Users reach the dust bin of a round floor robot through this part: a 3 N push at its rear frees a latch that lifts it 4 mm, and they tilt it and draw it off backward. From the body's centre, y forward, and the deck's surface, it lies in an opening of the top plate 136.8 mm wide, 1.6 mm deep, with front edge at y 3, R12 corners and rear radius 102.4, over a hatch 124 mm wide that runs from y -5 to radius 90 with R8 corners; notches 12.8 mm wide at x ±44 run through the deck from the hatch to y 6.6, under the plate. Behind y -20 the deck beneath the part is sunk by 0.8 mm, because the push has to take the latch 1 mm down. At y -94.7 the latch's slider stands 4 mm below the unsunk deck, its jaws close to 1.2 mm apart 1.65 mm above it, round a space 3.8 mm wide, and hold 20 N; 200,000 are needed a year.

It has to stay shut without a visible handle and come off whole, so it hooks in at the front and latches at the rear. ABS, injection moulded, gives the show face and all the hooks in one piece.

The skin is 1.2 mm thick and 132.8 mm wide, which leaves a 2 mm seam. Two tabs, 12 mm wide and 1.2 mm thick, reach 3 mm under the top plate. A heel along the front edge, 1.5 mm wide, stands on the deck, and the lid rocks on it when its rear is pushed. A spigot with a 0.9 mm wall centres it in the hatch with 0.25 mm of play.

At the rear hangs an arrow-shaped striker, 3 mm wide at its head, for the jaws. Its stem is 0.9 x 3 mm, so 20 N gives 7.4 MPa. The head is an undercut and costs one slide in the mould.

CAD program (CadQuery, mm):

```python
"""Lid. Push its rear edge and it pops up for a fingertip; push again and it is latched.
z is measured from the floor that the robot stands on; the deck's surface is at 40.4."""

import cadquery as cq


def both_sides(*places):
    return [(side * x, y) for x, y in places for side in (1, -1)]


WALL = 1.2
RIB = 0.9  # behind faces that show
BODY_R = 110
TOP_Z = 42
DECK_Z = 40.4  # the deck's surface, on which the heel stands
PLATE_R = 100
PANEL_Z = TOP_Z - WALL  # underside of the skin
LID_HALF, LID_FRONT, LID_CORNER, SEAM = 66.4, 1, 10, 2
HATCH_HALF = 62
HATCH_R = 90
HATCH_FRONT = -5
TABS, TAB_W, TAB_GRIP, TAB_Z = both_sides((44, LID_FRONT)), 12, 3, 39  # the lid's two tabs reach under the top plate
LID_GAP = 0.25
LID_HEEL = 1.5
LATCH_Y = -94.7
STRIKER_Z, STRIKER_HEAD, STRIKER_H, STRIKER_W = 36.4, 3, 1.6, 3


def lid_prism(z0, z1):
    """The lid's outline, from z0 up to z1."""
    depth = 2 * BODY_R
    disc = cq.Workplane("XY", origin=(0, 0, z0)).circle(PLATE_R).extrude(z1 - z0)
    return (
        cq.Workplane("XY", origin=(0, LID_FRONT - depth / 2, z0))
        .rect(2 * LID_HALF, depth)
        .extrude(z1 - z0)
        .edges("|Z")
        .fillet(LID_CORNER)
        .intersect(disc)
    )


def hatch_prism(grow, z0, z1):
    """The hatch's outline, grown all round, from z0 up to z1."""
    disc = cq.Workplane("XY", origin=(0, 0, z0)).circle(HATCH_R + grow).extrude(z1 - z0)
    return (
        cq.Workplane("XY", origin=(0, HATCH_FRONT + grow - BODY_R / 2, z0))
        .rect(2 * (HATCH_HALF + grow), BODY_R)
        .extrude(z1 - z0)
        .intersect(disc)
        .edges("|Z")
        .fillet(8 + grow)
    )


def striker_section():
    """The arrow head round which the latch's jaws close."""
    half = [
        (RIB / 2, PANEL_Z),
        (RIB / 2, STRIKER_Z + STRIKER_H),
        (STRIKER_HEAD / 2, STRIKER_Z + STRIKER_H),
        (STRIKER_HEAD / 2, STRIKER_Z + 0.9),
        (0.7, STRIKER_Z),
    ]
    return half + [(-x, z) for x, z in half[::-1]]


def tab_section():
    toe, top = LID_FRONT + SEAM + TAB_GRIP, TAB_Z + WALL
    return [
        (LID_FRONT - 1.1, DECK_Z),
        (LID_FRONT - 1, TAB_Z),
        (toe, TAB_Z),
        (toe, top - 0.5),
        (toe - 1, top),
        (LID_FRONT, top),
        (LID_FRONT, DECK_Z),
    ]


lid = lid_prism(PANEL_Z, TOP_Z).faces(">Z").edges().fillet(0.3)

# Underneath: the heel that it rocks on, a spigot that centres it in the hatch, tabs and striker
heel = lid_prism(DECK_Z, PANEL_Z).intersect(
    cq.Workplane("XY", origin=(0, LID_FRONT, DECK_Z)).rect(2 * BODY_R, 2 * LID_HEEL).extrude(PANEL_Z - DECK_Z)
)
spigot = hatch_prism(-LID_GAP, TAB_Z, PANEL_Z).cut(hatch_prism(-LID_GAP - RIB, TAB_Z, PANEL_Z))
lid = lid.union(heel).union(spigot)
for x, _ in TABS:
    tab = cq.Workplane("YZ", origin=(x, 0, 0)).polyline(tab_section()).close().extrude(TAB_W / 2, both=True)
    lid = lid.union(tab)
striker = (
    cq.Workplane("XZ", origin=(0, LATCH_Y, 0))
    .polyline(striker_section())
    .close()
    .extrude(STRIKER_W / 2, both=True)
)

result = lid.union(striker)
```
